Under each gull-wing door of a one-person cabin runs a sill, 40 a year, on which the door seals and behind whose inboard face its latch hooks. With x from the nose, its top lies at z 570 and its middle 385 from the centre plane; it is carried by a sheet former at x 1045 and a bracket at x 1122, both supporting it at z 545, and ends at a bulkhead at x 1592. It takes a sponge strip 20 wide and 425 long, and at x 1480 an upright M12 door switch 45 long with a nut below, and a passenger of 100 kg may sit down on it anywhere.

Someone will sit on this while climbing in, so I size it as a beam with 1,000 N over the 470 mm between bracket and bulkhead. Square tube of 25 × 25 × 2 in 6061-T6 fills the height from 545 to 570. It gives the seal a flat seat and the latch an upright face.

At midspan the load gives 117 N m and 90 MPa. The switch hole is the weaker place, since it takes 12.2 mm out of the top and bottom walls. With the load right over it, the moment is 85 N m and the stress about 108 MPa. The alloy yields near 240 away from welds, so the thin wall is enough.

The tube is sawn square, 562 long, and starts 15 mm ahead of the former. The switch hole goes straight through both walls, 450 from the front end, so the switch is clamped by its own nut from below.

The part in CadQuery (millimetres):

```python
"""Sill, drawn along x from the middle of its front end, which stands at x 1030, z 557.5 and 385 from the centre plane."""

import cadquery as cq

PLAY = 0.2
TUBE_WALL = 2
BULKHEAD_X = 1592
RAIL = 25
SILL_X = 1030
DOOR_SWITCH_X = 1480
SWITCH_D = 12

result = (
    cq.Workplane("YZ")
    .rect(RAIL, RAIL)
    .rect(RAIL - 2 * TUBE_WALL, RAIL - 2 * TUBE_WALL)
    .extrude(BULKHEAD_X - SILL_X)
    .faces(">Z")
    .workplane(origin=(DOOR_SWITCH_X - SILL_X, 0, 0))
    .hole(SWITCH_D + PLAY)
)
```
